This is the fixed base under a robot's turning camera head. The datum is the pan axis at the base's underside.

- Below: a 173 mm square pocket, 7.8 mm deep, with M8 threads on a 138 mm square. Inside it is a 166 mm bore.
- The pan shaft runs in two bearings, 35 x 47 x 7 mm, with an 11 mm spacer between them. The upper one ends 56 mm up. A plate on top keeps them, with three M3 screws on a 54 mm circle.
- The head's rim, 163 mm inside, turns round the top.
- A lip seal, 100 x 110 x 7 mm, is glued on the roof round the bearings and runs against the head's turntable, 6 mm above.
- Four M4 screws, 70.3 mm from the axis, hold the head's shell to the turntable. Their heads face down, and a screwdriver must reach them through the base, one at a time as the head is turned.
- The worm drive hangs from a face 28 mm up: M4 at (44, 8) and (44, -7), a 3 mm dowel at (44, -14.5). It needs 75 mm of clear radius.
- A slip-ring carrier hangs at the same height, M4 at (-14, ±38).
- A 200 N shove acts 133 mm above the bearings' middle.
- Rain; 200 a year.

The drive must hang inside, in the dry, so the base is an upturned cup on a square foot. Milled from a block of 172 x 172 x 56 mm, about four fifths would become chips. At 200 a year I have it investment cast in A356 and machine only the faces that matter.

The cup is 161 mm outside, 1 mm clear of the turning rim all round, and 152 mm inside, which clears the drive. Its wall is 4.5 mm and its roof 6 mm thick. The 7 mm foot, 172 mm square, drops into the pocket with room for a gasket.

A 62 mm boss under the roof holds both bearings in one bore, cut in one setting. Their middles are 18 mm apart, so the shove puts 200 x (133 + 9) / 18 = 1,580 N on the upper one. Three posts come down to the 28 mm level for the drive and the slip ring. The roof also has an 8.5 mm plugged hole for a screwdriver.

The model, in CadQuery:

```python
"""Pan base."""

import math
import cadquery as cq

PITCH = {3: 0.5, 4: 0.7}  # ISO 261 coarse
CLEAR = {8: 9}  # ISO 273 medium
TIGHT_BORE = -0.02
HEAD_BOLTS = 138
BASE_FOOT, BASE_FOOT_T, BASE_D, BASE_BORE, BASE_H, BASE_ROOF, BOSS_Z = 172, 7, 161, 152, 56, 50, 28
BASE_CORNER = 14
BOSS_BORE = 43
PAN_SEAT = [(47.8, BASE_H), (47 + TIGHT_BORE, BASE_H - 0.4), (47 + TIGHT_BORE, BOSS_Z + 3), (BOSS_BORE, BOSS_Z + 3)]  # for two 6807 bearings
DRIVER_WAY = 8.5
RETAINER_PCD = 54

PAN_DRIVE = cq.Plane(origin=(0, 0, BOSS_Z), xDir=(1, 0, 0), normal=(0, 0, -1))
NECK_SCREWS = (129, 56)
BRACKET_HOLES = [(44, -8), (44, 7)]
BRIDGE_HOLES = [(-14, -38), (-14, 38)]
BRACKET_PIN = (44, 14.5)
ROOF_WAY = (-math.hypot(NECK_SCREWS[0] / 2, NECK_SCREWS[1] / 2), 0)


def tap(places, m, depth):
    """Blind threads at their major diameter, with the core hole three pitches deeper."""
    core = round(m - PITCH[m] + 0.01, 1)
    return places.hole(m, depth).copyWorkplane(places).newObject(places.vals()).hole(core, depth + 3 * PITCH[m])


def base_casting():
    """A cup on a square foot, with the bearing boss and three posts under its roof."""
    foot = cq.Workplane("XY").rect(BASE_FOOT, BASE_FOOT).extrude(BASE_FOOT_T).edges("|Z").fillet(BASE_CORNER)
    cup = cq.Workplane("XY").circle(BASE_D / 2).extrude(BASE_H)
    hollow = cq.Workplane("XY").circle(BASE_BORE / 2).extrude(BASE_ROOF)
    boss = cq.Workplane("XY", origin=(0, 0, BOSS_Z)).circle(62 / 2).extrude(BASE_ROOF - BOSS_Z)
    bridge_posts = cq.Workplane(PAN_DRIVE).pushPoints(BRIDGE_HOLES).circle(12 / 2).extrude(BOSS_Z - BASE_ROOF)
    bracket_post = (
        cq.Workplane(PAN_DRIVE)
        .center(44, -0.75)
        .rect(11, 40.5)
        .extrude(BOSS_Z - BASE_ROOF)
        .edges("|Z")
        .fillet(5)
    )
    bore = cq.Workplane("XY").circle(BOSS_BORE / 2).extrude(BASE_H)
    return foot.union(cup).cut(hollow).union(boss).union(bridge_posts).union(bracket_post).cut(bore)


seat = (
    cq.Workplane("XZ")
    .polyline([(d / 2, z) for d, z in [*PAN_SEAT, (BOSS_BORE, BASE_H)]])
    .close()
    .revolve(360, (0, 0, 0), (0, 1, 0))
)
foot_top = cq.Workplane("XY", origin=(0, 0, BASE_FOOT_T))
roof_top = cq.Workplane("XY", origin=(0, 0, BASE_H))
drive = cq.Workplane(PAN_DRIVE)

body = base_casting().cut(seat)
body = body.copyWorkplane(foot_top).rarray(HEAD_BOLTS, HEAD_BOLTS, 2, 2).hole(CLEAR[8], BASE_FOOT_T)
body = tap(body.copyWorkplane(drive).pushPoints(BRACKET_HOLES + BRIDGE_HOLES), 4, 9)
body = body.copyWorkplane(drive).pushPoints([BRACKET_PIN]).hole(3 + TIGHT_BORE, 4.5)
body = tap(body.copyWorkplane(roof_top).polarArray(RETAINER_PCD / 2, 45, 360, 3), 3, 8)
# a screwdriver's way to the screws that hold the head's shell to its turntable
body = body.copyWorkplane(roof_top).pushPoints([ROOF_WAY]).hole(DRIVER_WAY, BASE_H - BASE_ROOF)

result = body
```
